- Closes the rear end of a router's bed and carries the air inlet unit and an emergency stop.
- Datum: floor level at mid-width, seen from outside.
- Fixing bars behind it have M6 threads at 0 and ±1047, at heights 150 and 480.
- Two bed tubes pass out through this end from height 505 up; their inner faces are at ±880.
- A deck's edge touches the cover's inner face between heights 725 and 728.
- Side skins start at ±1100 and run from 110 to 504; their 2 mm flanges at top and bottom reach in to ±1082.
- Air unit, 1.1 kg: two M5 screws, 555 and 645 to the left, height 380.
- Stop button, 22 mm: 700 to the right, height 640; it is struck by hand.
- Hoses of 60 and 100 mm leave at ±100, height 370.
- 200 a year.

Everything behind this cover lies in one plane, so it can stay a flat 2 mm DC01 sheet, cut by laser without a fold. The outline steps in at height 503 to pass between the bed tubes with 3 mm to spare each side, and rises to 728, level with the deck.

The stop button sits above the last screws. A blow on it is carried by the bar below and by the deck's edge at the top, so the sheet is not a free flap there.

The middle screws have round holes that place the sheet. Those at ±1047 have slots with 1 mm of travel each way, because hole distances scatter over that width. Clinch nuts take the air unit. Both hose holes are 120 mm, leaving 10 mm round the larger hose. The lower part ends 20 mm short of each skin's wall and 2 mm short of its flanges, which leaves a slot there.

The part in build123d (millimetres):

```python
"""Back cover."""

from build123d import *

X = Vector(1, 0, 0)
Z = Vector(0, 0, 1)
CUT = Mode.SUBTRACT


def row(pitch, count, middle=0):
    """Evenly spaced places about a middle."""
    return [middle + (k - (count - 1) / 2) * pitch for k in range(count)]


def pair(half, middle=0):
    return [middle - half, middle + half]


def grid(xs, ys, zs):
    """Every point that these coordinates give; each is a number or a list."""
    xs, ys, zs = (v if isinstance(v, (list, tuple)) else [v] for v in (xs, ys, zs))
    return [Vector(x, y, z) for x in xs for y in ys for z in zs]


CLEAR = {3: 3.4, 4: 4.5, 5: 5.5, 6: 6.6, 8: 9, 10: 11, 12: 13.5, 16: 17.5}
SCREW_TRAVEL, ROUND_WITHIN = 1, 500  # further than this from the middle of a long sheet, a screw has a slot under its head
CLINCH = {5: (6.4, 8.7, 2), 6: (8.7, 11, 4)}  # clinch nuts: hole, body, height
CLINCH_D = CLINCH[5][0]
SHEET = 2
FRAME_Y = 1080
SIDE_W = 200
SIDE_TOP = 725
DECK_T = 3
SKIN_LOW = 110
SKIN_TOP = 504
END_SCREW_Y = 1047
END_SCREW_Z = (150, 480, 690)
HOSE_PORT_Y, HOSE_PORT_Z = pair(100), 370
AIR_UNIT_AT, AIR_UNIT_HOLES, BED_STOP_AT = Vector(-600, 380, SHEET), pair(45), Vector(700, 640, SHEET)  # on the back cover
BUTTON_D = 22


def on(origin, z_dir=Z, x_dir=None):
    """The place whose Z and X point these ways."""
    return Location(Plane(origin, x_dir=x_dir, z_dir=z_dir))


def bosses(points, d, length, way=Z, mode=Mode.ADD):
    """Cylinders that start at the points and run that way."""
    with Locations(*[on(p, way) for p in points]):
        Cylinder(d / 2, length, align=(Align.CENTER, Align.CENTER, Align.MIN), mode=mode)


def holes(points, d, depth, face=Z):
    """Holes into the face that looks that way; at a thread's own size they are tapped."""
    bosses(points, d, depth, -face, CUT)


def screw_row(points, m, along, face=Z):
    """Clearance in a long sheet: round holes near its middle place it, and slots along it take up the length's scatter."""
    holes([p for p in points if abs(p.dot(along)) < ROUND_WITHIN], CLEAR[m], SHEET, face)
    with BuildSketch(*[Plane(p, x_dir=along, z_dir=face) for p in points if abs(p.dot(along)) >= ROUND_WITHIN]) as slots:
        SlotCenterToCenter(2 * SCREW_TRAVEL, CLEAR[m])
    extrude(slots.sketch, SHEET, dir=-face, mode=CUT)


def outline(points, radius=0):
    with BuildSketch() as sketch:
        Polygon(*points, align=None)
        if radius:
            fillet(sketch.vertices(), radius)
    return sketch.sketch


BACK_SCREWS = grid(row(END_SCREW_Y, 3), END_SCREW_Z[:2], SHEET)
AIR_UNIT_NUTS = grid([AIR_UNIT_AT.X + x for x in AIR_UNIT_HOLES], AIR_UNIT_AT.Y, 0)

notch = FRAME_Y - SIDE_W - 3
with BuildPart() as part:
    extrude(outline([(-FRAME_Y, SKIN_LOW), (FRAME_Y, SKIN_LOW), (FRAME_Y, SKIN_TOP - 1), (notch, SKIN_TOP - 1), (notch, SIDE_TOP + DECK_T), (-notch, SIDE_TOP + DECK_T), (-notch, SKIN_TOP - 1), (-FRAME_Y, SKIN_TOP - 1)], 3), SHEET)
    screw_row(BACK_SCREWS, 6, X)
    holes(AIR_UNIT_NUTS, CLINCH_D, SHEET, -Z)
    holes([BED_STOP_AT], BUTTON_D + 0.5, SHEET)
    holes(grid([-y for y in HOSE_PORT_Y], HOSE_PORT_Z, SHEET), 120, SHEET)  # for the pump and duct hoses

result = part.part
```
